This part closes the rod end of a grapple's jaw cylinder, guides and seals the rod, and stops the piston at full stroke.

Depths are measured into the barrel from its end face.
- Barrel: 90 mm outside, thread M74 × 1.5 over the first 22 mm, smooth 70 mm bore from 30 mm on.
- Oil port: an 8 mm hole at 65 mm, which must stay open.
- The piston's face comes to rest at 74 mm, pushing with 96 kN.
- Rod: 39.9 mm, ground and chromed. When it is in, its eye stops 75 mm outside the barrel's end.
- Oil at 25 MPa; outside, rain, bark and grit, -20 to +40 °C.
- Seals must be replaceable in a depot with hand tools.
- Two cylinders per grapple, 300 pieces a year.

The piston's stop and the barrel's end fix 74 mm of length inside. I add a 14 mm flange of 90 mm diameter that seats on the barrel. The material is C45, turned from tube and zinc plated. Spigot, thread and bore are cut in one chucking, so the rod runs true to the barrel.

The inner 18 mm is a nose of 56 mm diameter. It leaves a 7 mm ring of oil over the port when the piston rests on it. Inside its chamfers the nose bears 96 kN on 885 mm², 109 MPa. The 17 mm of thread fills three quarters of its shear cylinder of 72.4 mm diameter, so it sees 33 MPa in mean shear.

Bore and rod mustn't touch: the bore is 40.3 mm, and a 10 mm wide groove holds a guide ring. Next come a 50 mm groove for the rod seal and a 48 mm one for the wiper, which goes in through a 45 mm mouth. Outside, a 3 mm O-ring with a back-up ring seals the spigot.

With 40.3 mm all the way, bore and rod could still touch in the last 22 mm of the stroke. This guide ring and the piston's have 0.1 mm of play to each side, and at full stroke they span only 73 mm. So the rod can lean 0.23 mm at the wiper's groove, where that bore would leave a gap of 0.2 mm. I therefore open the bore to 41 mm from 4 mm outside the rod seal's groove up to the wiper's groove, which makes the gap there 0.55 mm. Where the narrow bore ends, the rod leans 0.18 mm at most and stays clear of its 0.2 mm.

Two 6 mm holes take a pin spanner. Medium-strength threadlocker keeps the gland from working loose. On so wide a thread it must be heated to about 250 °C before the spanner turns it, with the cylinder vented and drained. The heat costs the gland's seals, which are renewed then anyway.

The part in CadQuery (millimetres):

```python
"""Cylinder gland. The wiper goes in through its wide mouth, and springs out behind the rim.

z counts outward from the nose's inner end; the barrel's end face lies at z = 74.
"""

import cadquery as cq

M74_FINE = (74, 1.5)
BORE, BARREL_D, ROD_D = 70, 90, 39.9  # the wall bears 102 MPa at 25 MPa, and about 300 at a port's edge
BARREL_THREAD_L = 22
NOSE_D, NOSE_L = 56, 18  # the nose ends the stroke short of the port; there is no end cushion
GUIDE_W = 10
GUIDE_T = 2.5
GUIDE_PLAY = 0.2  # PTFE tape grows more than the steel round it
GUIDE_DEPTH = GUIDE_T + GUIDE_PLAY / 2
GLAND_L, GLAND_SHOULDER, GLAND_RING, BACKUP_W = 88, 74, 38, 1.4
ROD_SEAL = (50, 52, 6.3)
WIPER = (48, 79, 4)
GLAND_BORE, GLAND_MOUTH, ROD_GUIDE = 40.3, 45, (ROD_D + 2 * GUIDE_DEPTH, 22, GUIDE_W)
GLAND_RELIEF = (41, ROD_SEAL[1] + ROD_SEAL[2] + 4)  # diameter, z: from here to the wiper the bore clears the leaning rod
RING_W, RING_DEPTH = {1.5: 2, 2: 2.65, 3: 4.15}, {1.5: 1.25, 2: 1.75, 3: 2.5}  # O-ring grooves by cord; they squeeze it by 12 to 17 %


def half_section(corners):
    """The half section of a turned piece, in the XZ plane, from corners (diameter, z) or (diameter, z, chamfer)."""
    plain, points = [cq.Vector(d / 2, z) for d, z, *_ in corners], []
    for k, at in enumerate(plain):
        size = corners[k][2] if len(corners[k]) > 2 else 0
        if size:
            for other in (plain[k - 1], plain[(k + 1) % len(plain)]):
                points.append(at + (other - at).normalized() * size)
        else:
            points.append(at)
    return cq.Workplane("XZ").polyline([(p.x, p.y) for p in points]).close()


def groove(land, root, z, width):
    return [(land, z), (root, z), (root, z + width), (land, z + width)]


def ring_groove(land, bore, cord, z, backup=0):
    """The groove of an O-ring that seals against a bore."""
    return groove(land, bore - 2 * RING_DEPTH[cord], z, RING_W[cord] + backup)


GLAND_KEYS = [(side * 32, 0, GLAND_L) for side in (-1, 1)]
KEY_D, KEY_DEPTH = 6, 8
GLAND_THREAD = (GLAND_SHOULDER - BARREL_THREAD_L + 1, GLAND_SHOULDER - 4)

land, bore, (start, end) = BORE - 0.1, GLAND_BORE, GLAND_THREAD
inside = [
    (bore, 0, 1),
    *groove(bore, *ROD_GUIDE),
    *groove(bore, *ROD_SEAL),
    (bore, GLAND_RELIEF[1]),
    GLAND_RELIEF,
    *groove(GLAND_RELIEF[0], *WIPER)[:3],
    (GLAND_MOUTH, WIPER[1] + WIPER[2]),
    (GLAND_MOUTH, GLAND_L, 0.5),
]
outside = [
    (NOSE_D, 0, 1),
    (NOSE_D, NOSE_L),
    (land, NOSE_L, 1),
    *ring_groove(land, BORE, 3, GLAND_RING, BACKUP_W),
    (land, start),
    (M74_FINE[0], start, 1),
    (M74_FINE[0], end),
    (BORE + 1, end),
    (BORE + 1, GLAND_SHOULDER),
    (BARREL_D, GLAND_SHOULDER),
    (BARREL_D, GLAND_L, 1),
]
gland = half_section(outside + inside[::-1]).revolve(360, (0, 0), (0, 1))

# a blind hole ends in the drill's point
drill = half_section([(0, 0), (KEY_D, 0), (KEY_D, -KEY_DEPTH), (0, -KEY_DEPTH - 0.3 * KEY_D)]).revolve(360, (0, 0), (0, 1))
for at in GLAND_KEYS:
    gland = gland.cut(drill.translate(at))

result = gland
```
